Weld current leaves a positioner's turntable through a sliding brush. This part carries the brush's holder on the steel head case and keeps the two electrically apart. Distances are from the case's front edge, forward positive, and from the brush's middle plane.

- Case top: M6 threads 15 mm behind the edge, 46 each side.
- Holder: brass, 40 wide, from 80 mm ahead to 48 behind, with M3 threads 9 deep in its underside, 25 and 43 mm ahead, 16.4 each side. Its tunnel is open below, so the 25 mm wide brush must be carried from beneath.
- Clamp nuts on the turntable sweep a 135 mm radius about the spindle; the case top lies 130 above it. The holder must pass over them.
- Below the holder, nothing may reach more than 60 mm ahead, where the bolts' ends turn.
- Load: 43 N from the brush spring, 16 mm above the holder's underside. Warm, dusty, with spatter.
- One per machine, 300 a year.

This is an insulating bracket that also forms the floor of the brush's tunnel. Phenolic laminate insulates, stands warmth and stray spatter, and is stiff enough to overhang. It is drilled, countersunk and cut from sheet, with no tooling.

The plate is 120 x 80 x 6 mm, from 30 behind the case's edge to 50 ahead. Six millimetres lifts the holder to 136 above the spindle, over the 135 mm sweep. It also takes the M3 countersinks, 3.3 deep, with 2.7 mm left under the heads. The spring's moment, 43 x (16 + 6) = 950 N mm, gives 950 / (120 x 6² / 6) = 1.3 MPa at the edge.

At the screws, live and dead metal stay 20 mm apart. The holder's screws enter from below, ahead of the case, with their countersinks 20 mm from its edge. The two fixing screws pass through 6.6 mm holes 46 from the middle, so a 12 mm washer ends 20 mm from the holder's side. The smallest gap is behind the plate, where the holder's last 18 mm stand over the case top with 6 mm of air between. That is ample for weld voltage, but brush dust and spatter can bridge it, so the plate as drawn doesn't surely keep holder and case apart. It must run on to 68 mm behind the case's edge, 118 mm long in all, to end 20 mm behind the holder; the case top is 95 mm deep and has room for it. Until then the gap must be cleaned out weekly, not only when the brush is changed.

CAD program (CadQuery, mm):

```python
"""Insulator.

x = 0 is the brush's middle plane and z = 0 the case top; the case's front edge lies at y = -35, and forward is -y.
"""

import cadquery as cq

CLEAR = {2.5: 2.9, 3: 3.4, 4: 4.5, 5: 5.5, 6: 6.6, 8: 9}
INSULATOR_W, INSULATOR_T, INSULATOR_Y, INSULATOR_SCREWS = 120, 6, (-85, -5), [(-46, -20), (46, -20)]
HOLDER_SCREW_X = 16.4
HOLDER_SCREWS = [(way * HOLDER_SCREW_X, y) for way in (-1, 1) for y in (-78, -60)]

INSULATOR_SINK = 10  # across, which sinks the M3 heads 1.6 into the underside

plate = (
    cq.Workplane("XY", origin=(0, sum(INSULATOR_Y) / 2, 0))
    .box(INSULATOR_W, INSULATOR_Y[1] - INSULATOR_Y[0], INSULATOR_T, centered=(True, True, False))
    .faces(">Z")
    .workplane(origin=(0, 0, 0))
    .pushPoints(INSULATOR_SCREWS)
    .hole(CLEAR[6])
    .faces("<Z")
    .workplane(origin=(0, 0, 0))
    .pushPoints([(x, -y) for x, y in HOLDER_SCREWS])
    .cskHole(CLEAR[3], INSULATOR_SINK, 90)
)

result = plate
```
